- Covers the belt drive on the side of a robot's forearm and forms part of its visible skin.
- Datum: the wrist's bend axis on the flat side face; x toward the hand, z up, heights outward from the face.
- Side face: 68.7 high from x = -165 to about -60, then narrowing to 62.7 at x = 17, with a nose of radius 50.4 centred at x = -20. At x = -165 the arm's body steps out by 11.
- M3 threads at x = -137 and -53, z = ±29.
- Under the cover: pulleys up to Ø27 at x = 0 and -96.7, belt centred at height 12, shaft ends at height 17.
- A motor plate 54 long, 62 high and 4 thick is centred at x = -96.7.
- Knocks against shelves; dry, IP30. 1,200 a year.

The shaft ends at height 17 set the depth. With a 2.5 mm wall the cover is 21 high and keeps 1.5 mm over them.

At 1,200 a year a mould pays for itself, and PC-ABS comes out in its final colour and takes knocks. All walls lean for release. The rim follows the face's edge with nothing to spare, so a casting slightly under size leaves the cover overhanging by as much.

The side wall rises to 12, about level with the step in the arm's body. From there a broad chamfer runs to the flat crown all round, about 7 mm inward, so there is no square edge to catch on a shelf. The ends need it as much as the top and bottom: with a crown 6 mm longer at each end they would rise almost upright to a 1 mm round, and the rear one would stand 10 above the arm's body. Inside, the 62 mm motor plate has just under 1 mm at top and bottom.

Four bosses, Ø8.8, stand the full depth of the cover and rest on the face, so tightening does not bend the crown. The screw heads sit 11 mm below the crown, on 10 mm of plastic, and M3 x 16 screws reach 6 mm into the arm. The wells open through the chamfer, which sets this depth: on 14 mm of plastic the outer edges of the heads would stand about 1 mm proud there, where a shelf can catch them. On 10 mm they lie about 1 mm under it.

The part in FreeCAD (millimetres):

```python
"""Belt cover. x = 0 lies 405 behind the wrist's bend axis, y runs down, and z is the height above the side face."""

import math
import FreeCAD as App
import Part
from FreeCAD import Vector

FOREARM = 405
UP = Vector(0, 0, 1)


def corners(length, width, centre=(0, 0)):
    return tuple((centre[0] + u * length / 2, centre[1] + v * width / 2) for u, v in ((-1, -1), (1, -1), (1, 1), (-1, 1)))


CLEARANCE = {2.5: 2.9, 3: 3.4, 4: 4.5, 5: 5.5, 8: 9}
DRAFT = math.tan(math.radians(1.2))
COVER_WALL = 2.5
COVER_BOSS = 8.8
SCREW_WELL = 6.4
COVERS_X = 240
FORK_END = [(345, -5, 30), (FOREARM + 17, -21, 11), (FOREARM - 20, 0, 51), (FOREARM + 17, 21, 11), (345, 5, 30)]
FORK_SIDE = [(COVERS_X + 4, -31, 4), *FORK_END, (COVERS_X + 4, 31, 4)]
# The crown is drawn in at both ends too, so that the chamfer runs all round
BELT_CROWN = [(COVERS_X + 11.5, -23, 4), (345, 3, 30), (FOREARM + 15, -19, 4), (FOREARM - 26, 0, 48.5), (FOREARM + 15, 19, 4), (345, -3, 30), (COVERS_X + 11.5, 23, 4)]
BELT_COVER = [(0, FORK_SIDE, 0.6), (12, FORK_SIDE, 0.9), (21, BELT_CROWN, 0)]
FORK_SCREWS = corners(84, 58, (310, 0))
BELT_GRIP = 10  # sinks the screw heads below the chamfer


def outline(z, rounds, inset=0):
    """A wire at height z of arcs (x, y, radius), anticlockwise, and their tangents. A negative radius is a hollow."""
    normals = []
    for (x0, y0, r0), (x1, y1, r1) in zip(rounds, rounds[1:] + rounds[:1]):
        turn = math.atan2(y1 - y0, x1 - x0) - math.acos((r0 - r1) / math.hypot(x1 - x0, y1 - y0))
        normals.append(Vector(math.cos(turn), math.sin(turn), 0))
    arcs = []
    for (x, y, full), before, after in zip(rounds, normals[-1:] + normals, normals):
        radius = full - inset if full < 0 else max(full - inset, 3)
        shift = (radius - full + inset) / (1 + before.dot(after)) if radius != full - inset else 0
        centre = Vector(x, y, z) - (before + after) * shift
        middle = (before + after).normalize()
        arcs.append((centre + before * radius, centre + middle * radius, centre + after * radius))
    edges = []
    for (start, middle, end), following in zip(arcs, arcs[1:] + arcs[:1]):
        edges.append(Part.Arc(start, middle, end).toShape())
        edges.append(Part.LineSegment(end, following[0]).toShape())
    return Part.Wire(edges)


def bosses(spots, d, low, high):
    """Round bosses, d across at z = 0, that widen upward by the draft."""
    group = []
    for x, y in spots:
        boss = Part.makeCone(d / 2 + low * DRAFT, d / 2 + high * DRAFT, high - low, Vector(x, y, low))
        # The seam faces outward, where it is buried in the wall
        boss.rotate(Vector(x, y, 0), UP, math.copysign(90, y))
        group.append(boss)
    return group


levels = BELT_COVER
screws = FORK_SCREWS
grip = BELT_GRIP
edge = 1

(_, rim, rim_inset), (knee_z, knee, knee_inset), (top_z, crown, crown_inset) = levels
inner = [outline(-1, rim, rim_inset + COVER_WALL), outline(knee_z - 1, knee, knee_inset + COVER_WALL),
         outline(top_z - COVER_WALL, crown, crown_inset + 1.3)]
room = Part.makeLoft(inner, True, True)
room = room.cut(bosses(screws, COVER_BOSS, -2, top_z))

shell = Part.makeLoft([outline(z, rounds, inset) for z, rounds, inset in levels], True, True)
top_rim = [e for e in shell.Edges if all(abs(v.Z - top_z) < 1e-4 for v in e.Vertexes)]
shell = shell.makeFillet(edge, top_rim)
shell = shell.cut(room)

wells = []
for x, y in screws:
    wells.append(Part.makeCone(CLEARANCE[3] / 2, CLEARANCE[3] / 2 + grip * DRAFT / 2, grip, Vector(x, y, 0)))
    wells.append(Part.makeCone(SCREW_WELL / 2, SCREW_WELL / 2 + top_z * DRAFT, top_z, Vector(x, y, grip)))
shell = shell.cut(wells)

result = shell
Part.show(result)
```
